Below a vertical ball screw on a machine column hangs its servo motor, and this part carries it in line with the screw. Measure from the screw's axis. The motor has a 60 mm square flange, a 50 mm pilot and four M5 screws on a 70 mm circle; it weighs 1.9 kg and reacts up to 2.5 N·m. Two 20 mm spacers come down from above, 52 mm to either side, each with an M8 screw through it. The column's face is 32 mm behind. A sheet guard wraps round the front, 132.2 mm wide inside, with its front wall 37 mm ahead; two M4 screws hold it at each side, 18 mm behind and 14 mm ahead. The coupling tolerates little misalignment. 60 a year.

The screw's thrust never comes here, and 2.5 N·m over spacers 104 mm apart is only 24 N. Accuracy decides, not strength. A flat 10 mm plate of S235 is enough, and its thickness has uses: the motor's M5 screws find thread in it, and the guard's M4 screws go into its side edges.

The plate is 132 mm wide to fill the guard, and reaches from 31 mm behind the axis to 34 mm ahead. That keeps it 1 mm off the column and clear of the guard's front wall.

A laser cuts the outline. The 50 mm pilot hole, the motor's threads and the two spacer holes are then machined in one set-up on the mill, so motor and spacers share one datum. Zinc plating protects it.

The shared datum alone doesn't bring the motor in line with the screw: the M8 screws have 0.5 mm of play to every side in their 9 mm holes. At assembly, with motor, coupling and guard still off and the M8 screws just snug, a turned plug is pushed up through the pilot hole onto the screw's 14 mm end. It slides closely in the one and on the other, with less play than the coupling's limit, and so brings the plate in line. Only then are the M8 screws tightened. The plug must still turn freely; then it is drawn out, and the coupling and the motor follow from below.

CAD program (CadQuery, mm):

```python
"""Lift motor plate."""

import cadquery as cq

PITCH = {3: 0.5, 4: 0.7, 5: 0.8, 6: 1, 8: 1.25, 10: 1.5, 12: 1.75, 16: 2, 20: 2.5}
CLEAR = {3: 3.4, 4: 4.5, 5: 5.5, 6: 6.6, 8: 9, 10: 11, 12: 13.5, 16: 17.5}

FRAME = {60: dict(pilot=50, circle=70, mount=70, bolt=5, flange=8, length=75, shaft=14, out=14, reach=35, key=5),
         80: dict(pilot=70, circle=90, mount=100, bolt=6, flange=10, length=95, shaft=19, out=20, reach=40, key=6)}
SCREW_OUT = 32
SPACER_Y = (-52, 52)
MOTOR_PLATE_T = 10
MOTOR_PLATE_W = 132


def tap(workplane, points, m, depth):
    """Blind threads; the core hole goes three pitches deeper."""
    core = round(m - PITCH[m] + 0.001, 1)
    return (
        workplane
        .pushPoints(points).circle(m / 2).extrude(depth)
        .pushPoints(points).circle(core / 2).extrude(depth + 3 * PITCH[m])
    )


HOOD_HOLES = (-18, 14)


def make_lift_motor_plate():
    plate = (
        cq.Workplane("XY", origin=(1 - SCREW_OUT, 0, 0))
        .box(34 - (1 - SCREW_OUT), MOTOR_PLATE_W, MOTOR_PLATE_T, centered=(False, True, False))
        .edges("|Z").fillet(4)
        .faces(">Z").workplane(origin=(0, 0, 0))
        .hole(FRAME[60]["pilot"])
        .polarArray(FRAME[60]["circle"] / 2, 45, 360, 4).hole(5)
        .pushPoints([(0, y) for y in SPACER_Y]).hole(CLEAR[8])
    )
    edge = cq.Workplane("XZ", origin=(0, MOTOR_PLATE_W / 2, MOTOR_PLATE_T / 2))
    threads = tap(edge, [(x, 0) for x in HOOD_HOLES], 4, 10)
    return plate.cut(threads).cut(threads.mirror("XZ"))


result = make_lift_motor_plate()
```
